A frame that holds a glass pane rotates on this spindle, which stands fixed in a steel disc. Distances run forward from the disc's rear face.

- Disc: 0 to 15 mm, with a 50.2 mm hole.
- Shaft seal for a 50 mm shaft: 22 to 30 mm.
- Two 32008 taper roller bearings, 40 mm bore: inner rings at 34 to 53 and 65 to 84 mm.
- A 0.3 mm shield and an M40 x 1.5 lock nut, 9 mm thick, come next and set the bearings' play.
- A rotary union screws in from behind with an M24 x 1.5 thread 16 mm long. Its 19 mm stem turns inside the spindle and carries a head from 98 mm onward.

Pane and frame weigh 5.6 kN, acting 130 mm from the datum. We need 200 a year.

The spindle is a short cantilever with a passage through it, and it has to join the disc for good. I turn it from S355, which welds readily, and drill it through.

The bending stress is highest where the 40 mm journal begins: 5.6 kN × 96 mm = 538 Nm. With a 22.5 mm bore the section is 5,650 mm³, which gives 95 MPa. In a sharp corner there, a crack could start with a pane hanging from the spindle, so I give the corner a fillet of 0.8 mm radius, which clears the bearing's 1 mm corner. The bore leaves 1.75 mm around the union's stem.

Behind the disc a head, 62 mm across and 8 mm thick, bears on its rear face, so the load does not hang on the weld alone. A 50 mm length fills the disc's hole and runs on as the seal's track. The journal is 40.016 mm as far as 59 mm, a light press fit for the rear inner ring. The front one must slide for the nut to set the play. At 40.016 mm it would grip by at least 0.016 mm, and once drawn up too far it would stay there. From 59 mm forward the journal is therefore 39.98 mm (g6).

The journal stops at 80 mm with a 3 mm undercut, and the M40 thread starts at 83 mm, just under the front ring. The nut therefore always pulls on the ring. The spindle ends at 96 mm, 2 mm short of the turning head. The rear is tapped M24 x 1.5, 20 mm deep.

CAD program (FreeCAD, mm):

```python
"""Rotation spindle. z runs forward along its axis; the disc's rear face lies at z = 322."""

import math
import FreeCAD as App
import Part
from FreeCAD import Vector


def tan(degrees):
    return math.tan(math.radians(degrees))


def taper_bearing(bore, outside, width, cup, cone, corner, rollers, roller):
    """A taper roller bearing's sizes, followed by its rollers' lean, the cones' apex and the rollers' distance from it."""
    pitch_r = (bore + outside) / 4
    lean = RACE_ANGLE / (1 + roller / (2 * pitch_r))
    return bore, outside, width, cup, cone, corner, rollers, roller, lean, width - 0.53 * cone - pitch_r / tan(lean), pitch_r / math.sin(math.radians(lean))


SEAT_GRIP, CONE_PLAY = 0.016, 0.02  # k6 journal in the rear ring; g6 journal in the front ring, which the nut moves
RACE_ANGLE = 14
LEAD = 1
DISC_X = 322
TURN_BEARING, SEAL_D = taper_bearing(40, 68, 19, 14.5, 19, 1, 22, 6.6), 50  # 32008
TURN_REAR, TURN_FRONT = 356, 406  # outer faces of the two inner rings
SPINDLE_BORE = 22.5
SPINDLE_FILLET = 0.8  # inside the bearing's 1 mm corner
SPINDLE_END = 418
SPINDLE_HEAD = (62, 8)
UNION_THREAD = (24, 1.5, 20)
SPINDLE_THREAD, SPINDLE_RELIEF = (40, 1.5, 13), (37.6, 3)  # diameter, pitch, length; diameter, width

r, bore, head, start = TURN_BEARING[0] / 2, SPINDLE_BORE / 2, SPINDLE_HEAD[0] / 2, DISC_X - SPINDLE_HEAD[1]
thread, relief, journal = SPINDLE_END - SPINDLE_THREAD[2], SPINDLE_RELIEF[0] / 2, r + SEAT_GRIP / 2
slip, middle = r - CONE_PLAY / 2, (TURN_REAR + TURN_FRONT) / 2  # the front ring's seat, and where it begins
port, floor = UNION_THREAD[0] / 2, start + UNION_THREAD[2]


def outline(*points):
    """Straight edges through points given as radius and z."""
    return Part.makePolygon([Vector(x, 0, z) for x, z in points]).Edges


# M40 x 1.5 for the lock nut, M24 x 1.5 for the rotary union
rear = outline((bore, floor), (port, floor), (port, start), (head, start), (head, DISC_X), (SEAL_D / 2, DISC_X), (SEAL_D / 2, TURN_REAR - LEAD),
               (SEAL_D / 2 - LEAD, TURN_REAR), (journal + SPINDLE_FILLET, TURN_REAR))
inset = SPINDLE_FILLET * (1 - math.sqrt(0.5))
corner = Part.Arc(Vector(journal + SPINDLE_FILLET, 0, TURN_REAR),
                  Vector(journal + inset, 0, TURN_REAR + inset),
                  Vector(journal, 0, TURN_REAR + SPINDLE_FILLET)).toShape()
front = outline((journal, TURN_REAR + SPINDLE_FILLET),
                (journal, middle), (slip, middle), (slip, thread - SPINDLE_RELIEF[1]), (relief, thread - SPINDLE_RELIEF[1]), (relief, thread), (r, thread), (r, SPINDLE_END - LEAD), (r - LEAD, SPINDLE_END),
                (bore + LEAD, SPINDLE_END), (bore, SPINDLE_END - LEAD), (bore, floor))
profile = Part.Face(Part.Wire(rear + [corner] + front))
spindle = profile.revolve(Vector(0, 0, 0), Vector(0, 0, 1), 360)

result = spindle
Part.show(result)
```
